- The left side of a delivery robot's cabinet, holding two flush doors.
- Datum: the body's middle, x to the right, y forward; heights z from the floor. This wall's outer face is at x = −184 mm.
- Doors, shut: together from y = −256 to 216 mm and z = 447 to 1,114 mm. They need 2 mm of gap, 3 mm at the top. Welded bars and jambs behind the wall carry hinges and locks.
- Front and roof: a folded strip, welded inside this wall's edge along y, z = (288, 380), (288, 991), (316, 1,059), (271, 1,170), (−288, 1,170).
- Rear wall: outer face at y = −288 mm. It meets this piece 26 mm round the corner, and the joint must not show.
- A deck lies below z = 380 mm.
- Load: a 300 N pull on a locked door, taken by the bars.
- People brush past; wiped daily. 300 a year.

Flush doors show every error in their gap, so the opening and the outline are laser cut from one flat sheet of 1.2 mm DC01. The opening is 476 x 672 mm, which leaves 2 mm round the doors and 3 mm above them.

Only 30 mm of sheet remains behind the opening and 53 mm above it. That would flex alone, so the wall is a skin, and the bars and jambs welded behind it take the door loads.

The front edge follows the head's profile up to the roof. The roof strip butts against the inside of this edge, so the side view shows one clean cut line.

At the rear the sheet turns the corner with an 8 mm outer radius and runs 26 mm along the back. The weld to the rear wall then sits 18 mm beyond the bend, on flat metal that can be ground flush. The coating follows after the cabinet is welded.

CAD program (build123d, mm):

```python
"""Door wall."""

from build123d import *

SKIN = 1.2  # sheet thickness
SIDE, END, ROOF = 184, 288, 1170  # half width, half length, height
SEAM_Z = 380
REAR_R = 8
REAR_RETURN = 26
CHIN, NOSE, BROW = (END, 991), (316, 1059), (271, ROOF)  # the head's profile, y and z
DOOR_Y, DOOR_HALF, SILL_Z, LINTEL_Z = -20, 238, 445, 1117  # the opening


def folded(plane, points, t, r=None):
    """The section of a folded sheet: the points run along one face, the metal lies to their left, r is the inside radius."""
    face = [Vector(*p) for p in points]
    ways = [(b - a).normalized() for a, b in zip(face, face[1:])]
    lefts = [Vector(-w.Y, w.X) for w in ways]
    shifts = [lefts[0], *((a + b) / (1 + a.dot(b)) for a, b in zip(lefts, lefts[1:])), lefts[-1]]
    back = [p + s * t for p, s in zip(face, shifts)]
    with BuildSketch(plane) as section:
        Polygon(*face, *back[::-1], align=None)
        for k in range(1, len(face) - 1):
            outer, inner = (face[k], back[k]) if ways[k - 1].cross(ways[k]).Z > 0 else (back[k], face[k])
            fillet(section.vertices().sort_by_distance(outer)[0], (r or t) + t)
            fillet(section.vertices().sort_by_distance(inner)[0], r or t)
    return section.sketch


def side_view():
    with BuildSketch(Plane.YZ) as view:
        Polygon((-END, SEAM_Z), (END, SEAM_Z), CHIN, NOSE, BROW, (-END, ROOF), align=None)
        for corner, radius in ((CHIN, SKIN), (NOSE, 2 * SKIN), (BROW, 2 * SKIN)):
            fillet(view.vertices().sort_by_distance((*corner, 0))[0], radius)
    return view.sketch


plan = [(-SIDE, NOSE[0]), (-SIDE, -END), (REAR_RETURN - SIDE, -END)]
with BuildPart() as wall:
    extrude(folded(Plane.XY.offset(SEAM_Z), plan, SKIN, REAR_R - SKIN), ROOF - SEAM_Z)
    extrude(side_view(), SIDE + 1, both=True, mode=Mode.INTERSECT)
    with BuildSketch(Plane.YZ.offset(-SIDE)):
        with Locations((DOOR_Y, (SILL_Z + LINTEL_Z) / 2)):
            Rectangle(2 * DOOR_HALF, LINTEL_Z - SILL_Z)
    extrude(amount=SKIN, mode=Mode.SUBTRACT)

result = wall.part
```
